A model boat's hatch is 284 mm long and would bow upward on its foam seal if held only at its ends. This part crosses the opening at one station and gives the hatch something to be screwed to.

Heights are from the underside of the deck's land, widths from the centre line.
- The ABS land runs along each side of the opening, from 31.5 to 39.5 mm out. It is 1.1 mm thick, and the part is fixed beneath it.
- A bar of the hatch's frame, 10 mm wide fore and aft and reaching 29 mm out to each side, comes down to 4.9 mm below the land's underside and must land on something solid.
- Two M3 screws come down through that bar at ±22 mm, reaching 9 mm below the land's underside. They are undone at every battery change.
- The land has a 2.1 mm locating hole each side at ±34.75 mm.
- The seal pushes the hatch up with 35 N in all; allow 18 N here.
- Damp air; 1,500 a year.

The beam has to glue to an ABS land, so it is ABS too, routed from 10 mm plate to match the frame's bar.

It is 77 mm long. Its middle is 8 mm deep, with the top 4.9 mm below the land, exactly where the hatch's bar comes down. Posts at the ends rise to the land and bear under it, so the seal's push presses the beam against the deck instead of peeling the glue.

Each screw carries 9 N, 12.75 mm inboard of its post: 115 N mm. Across the 4 mm hole the section is 6 × 8 mm, or 64 mm³, so the stress is under 2 MPa. The inner corners have a 1.6 mm radius.

The two 4 mm holes take threaded metal inserts, because screws undone this often would strip plain ABS. A 2 mm hole in each post takes a pin that finds the land's hole, which puts the threads under the screws.

CAD program (CadQuery, mm):

```python
"""Hatch beam. x runs across the boat from the centre line, z forward, and y up from the top of the beam's middle, 4.9 mm below the land's underside.
The constants DECK_Z, LAND_Z and FRAME_Z are heights above the boat's keels."""

import cadquery as cq

SKIN = 1.1                            # wall of the formed shells
GLUE = 0.1                            # bond line
DECK_Z = 84                           # top of the deck
HATCH_WAIST = 39.5
LAND = 8
LINER = 0.8
HATCH_FOAM = 2
LAND_Z = DECK_Z - SKIN - LINER - HATCH_FOAM
HATCH_SCREW_Y = 22
INSERT_D = 4
FRAME = 8
FRAME_Z = LAND_Z + HATCH_FOAM - FRAME
BEAM_THICK, BEAM_DEPTH, BEAM_CORNER = 10, 8, 1.6
BEAM_POST = (HATCH_WAIST - LAND - 0.5, HATCH_WAIST - 1)
BEAM_PIN_D, BEAM_PIN_LENGTH, BEAM_PIN_Y = 2, 6, sum(BEAM_POST) / 2


def beam_blank():
    """The beam across the opening: the hatch's frame is drawn onto its middle, and its ends bear under the land."""
    (inner, outer), post = BEAM_POST, LAND_Z - SKIN - FRAME_Z
    half = [(inner, -BEAM_DEPTH), (outer, -2), (outer, post), (inner, post), (inner, 0)]
    return (
        cq.Workplane("XY")
        .polyline(half + [(-x, y) for x, y in reversed(half)])
        .close()
        .extrude(BEAM_THICK)
        .edges("|Z")
        .filter(lambda e: abs(e.Center().y) < 0.01)
        .fillet(BEAM_CORNER)
    )


beam_holes = (
    cq.Workplane("XZ", origin=(0, 0, BEAM_THICK / 2))
    .pushPoints([(HATCH_SCREW_Y, 0), (-HATCH_SCREW_Y, 0)])
    .circle(INSERT_D / 2)
    .extrude(BEAM_DEPTH)
)
beam_pin_holes = (
    cq.Workplane("XZ", origin=(0, LAND_Z - SKIN - FRAME_Z, BEAM_THICK / 2))
    .pushPoints([(BEAM_PIN_Y, 0), (-BEAM_PIN_Y, 0)])
    .circle(BEAM_PIN_D / 2)
    .extrude(BEAM_PIN_LENGTH - SKIN + GLUE)
)

result = beam_blank().cut(beam_holes).cut(beam_pin_holes)
```
